- Sits on the end of a wheel lever and centres the coil spring that presses the wheel down.
- Datum: the lever's top face, 20 mm wide, with an M10 thread in its middle.
- Spring: 60 mm outside, 49 mm inside; 630 N in mid-travel, 830 N at full bump.
- A rubber stop, 30 mm across, hangs inside the spring on the same axis. In mid-travel its face is 50.7 mm above the datum.
- The lever turns 4° each way about a pivot 364 mm away and 67 mm below the datum. At 4° up the stop must meet this part squarely enough to end the travel.
- Nothing may stand proud where the rubber lands.
- Floor dust and damp.
- Two for each vehicle, 240 a year.

Everything here is round and on one axis, so it is turned from free-cutting bar in one short cycle.

A flange of 62 × 6 mm carries the whole end coil, although the lever beneath is only 20 mm wide. The 46 mm spigot above it leaves 1.5 mm all round inside the spring. That centres the coil and still lets it tilt with the lever.

The height follows from the stop. At 4° the far edge of the rubber, some 378 mm from the pivot, meets a seat that has risen 378 × tan 4° = 26.4 mm. From 50.7 mm that leaves about 24 mm, and the part is 24 mm high.

One M10 cap screw holds it down through an 11 mm hole. Its head sinks into a recess 18 mm wide and 12 mm deep, 2 mm below the top, so the rubber lands on steel and not on the screw. It lands off centre: the pivot lies 91 mm below the part's top, which at 4° has moved 7 mm toward it. The steel under the rubber is thus a horseshoe, open toward the pivot, and the rubber's far edge comes down just inside the chamfer. Outer corners are chamfered by 1 mm.

The part in OpenSCAD (millimetres):

```openscad
// Spring seat.

$fn = 96;

CLEAR = 11;  // M10, ISO 273 medium
SEAT_D = 62;
SEAT_T = 6;
SEAT_SPIGOT = 46;
SEAT_H = 24;
SEAT_FLOOR = 12;
SEAT_RECESS = 18;
lead = 1;
eps = 0.01;

// Half section of a stepped shaft that stands on z = 0, each outer corner chamfered.
module half_section() {
    r = SEAT_D / 2;
    spigot_r = SEAT_SPIGOT / 2;
    polygon([
        [0, 0],
        [r - lead, 0], [r, lead],
        [r, SEAT_T - lead], [r - lead, SEAT_T],
        [spigot_r, SEAT_T],
        [spigot_r, SEAT_H - lead], [spigot_r - lead, SEAT_H],
        [0, SEAT_H]
    ]);
}

module seat() {
    difference() {
        rotate_extrude() half_section();
        translate([0, 0, -eps])
            cylinder(d = CLEAR, h = SEAT_H + 2 * eps);
        translate([0, 0, SEAT_FLOOR])
            cylinder(d = SEAT_RECESS, h = SEAT_H - SEAT_FLOOR + eps);
    }
}

seat();
```
